Design the flange that ends a 215.9 × 4 mm column pipe at the bolted joints of a lifting arm. Measured from the pipe's axis, the mating flange has eight M12 holes on a 275 mm circle, the first at 22.5°; at one joint a bearing ring of 190 mm outside diameter passes through the flange and centres it, and 6.35 mm ribs run 30 mm out from the pipe at 45° and every 90° from there. The worst joint carries 5.6 kN m of bending from any direction, and 180 flanges are needed a year.

One pattern serves all these joints, so it takes the most demanding features of each. The 190.4 mm bore slips over the bearing ring with 0.2 mm all round. The eight 13.5 mm holes start at 22.5°, which puts every rib midway between two bolts.

The most heavily loaded bolt sees 5,600 / (4 × 0.1375) = 10.2 kN. It pulls 29.5 mm outside the pipe, so the plate bends there. At 15.88 mm thick, and with an eighth of the pipe's circumference working for each bolt, that is about 85 MPa without any help from ribs. Mild steel S235 is enough.

An outside diameter of 310 mm leaves 17.5 mm beyond the bolt centres, which fully seats an 18 mm head. The flange is a flat laser-cut blank with no machining. The bolted face stays unpainted so that the screws keep their preload.

The model, in build123d:

```python
"""Column flange."""

from math import cos, radians, sin
from build123d import *

T16 = 15.88
CLEAR = {4: 4.5, 5: 5.5, 6: 6.6, 8: 9, 10: 11, 12: 13.5}
FLANGE_D, FLANGE_T, FLANGE_PILOT, FLANGE_BOLT_R = 310, T16, 190, 137.5


def polar(r, angles):
    return [(r * cos(radians(a)), r * sin(radians(a))) for a in angles]


def circle_of(r, count, start=0):
    return polar(r, [start + 360 * k / count for k in range(count)])


FLANGE_BOLTS = circle_of(FLANGE_BOLT_R, 8, 22.5)
bore = FLANGE_PILOT + 0.4
holes = ()
hole_d = 0

with BuildPart() as plate:
    with BuildSketch():
        Circle(FLANGE_D / 2)
        Circle(bore / 2, mode=Mode.SUBTRACT)
    extrude(amount=FLANGE_T)
    with Locations(*FLANGE_BOLTS):
        Hole(CLEAR[12] / 2)
    if holes:
        with Locations(*holes):
            Hole(hole_d / 2)

result = plate.part
```
